Please design the support for the high-voltage leads behind a transformer's coils. It lies on the lower flange of a steel channel. The datum is a line along that flange, with x from its middle. Tapped M8 holes lie on the line at x ±30 and ±310. Tie rods with 24 mm washers and M12 nuts stand on it at x ±145, and need a socket. The channel's web is 22 mm in front, the flange ends 20 mm behind, and the tank wall is 65 mm behind. The channel's upper flange is 64 mm above the lower one, and the tie rods end 23 mm above it. All leads rise 44 mm behind the line. Three need 6.5 mm of room, at x 0 and ±290. Eighteen need 5 mm, in sixes at 9 mm pitch about x -198, -92 and 198. They carry 10 kV, must keep 14 mm from steel and jerk in a short circuit. Hot oil. One a unit, 600 a year.

Twenty-one leads must keep their places between two steel faces, so one insulating plank holds them all. Densified wood is strong, stable in hot oil and easy to rout in a single set-up.

The plank is 660 x 68 mm and 18 mm thick, so each hole guides its lead over 18 mm. It starts 17 mm in front of the line, 5 mm clear of the web, and ends 51 mm behind it, 14 mm from the tank wall. The leads' holes keep more than 17 mm to both the flange's edge and the wall.

Two notches, 44 mm wide and 39 mm deep, are open to the web, so the cleat slides in past the tie rods. They clear the washers and leave room round the nuts for a spanner. Under the upper flange only 41 mm remain over the rods' ends, too little for a socket on its ratchet. The need for a socket is therefore missed, and no other shape of cleat would meet it: the tool must change to a deep-cranked ring spanner, which tightens the rods with the cleat in place. Four 9 mm holes take the M8 screws. Between the 5 mm holes 4 mm of wood remain.

The part in build123d (millimetres):

```python
"""HV cleat."""

from build123d import *

CLEAR = {5: 5.5, 8: 9, 10: 12, 12: 13.5, 16: 17.5, 20: 21}
LIMB_PITCH = 290
LIMB_X = (-LIMB_PITCH, 0, LIMB_PITCH)  # phases C, B, A
CORE_Y = 25  # the core's middle lies this far behind the tank's
FLANGE_HOLE_Y = 153
TIE_ROD_X = LIMB_PITCH / 2
CLEAT_T = 18
HV_CLEAT_SCREWS = (-310, -30, 30, 310)
HV_CLEAT_L, HV_CLEAT_NOSE, CLEAT_HEEL, CLEAT_WINDOW = 660, 7, 17, 44
TAP_LEAD_HOLE, LINE_LEAD_HOLE = 5, 6.5
LEAD_Y = 222
LEAD_PITCH = 9
TAP_DROP_X = (-198, -92, 198)

out = LEAD_Y - CORE_Y - FLANGE_HOLE_Y
with BuildPart() as part:
    with BuildSketch():
        with Locations((0, -CLEAT_HEEL)):
            RectangleRounded(HV_CLEAT_L, CLEAT_HEEL + out + HV_CLEAT_NOSE, 6, align=(Align.CENTER, Align.MIN))
        with GridLocations(2 * TIE_ROD_X, 0, 2, 1):
            RectangleRounded(CLEAT_WINDOW, CLEAT_WINDOW, 8, mode=Mode.SUBTRACT)
        with Locations(*[(x, 0) for x in HV_CLEAT_SCREWS]):
            Circle(CLEAR[8] / 2, mode=Mode.SUBTRACT)
        with Locations(*[(x, out) for x in TAP_DROP_X]), GridLocations(LEAD_PITCH, 0, 6, 1):
            Circle(TAP_LEAD_HOLE / 2, mode=Mode.SUBTRACT)
        with Locations(*[(x, out) for x in LIMB_X]):
            Circle(LINE_LEAD_HOLE / 2, mode=Mode.SUBTRACT)
    extrude(amount=CLEAT_T)

result = part.part
```
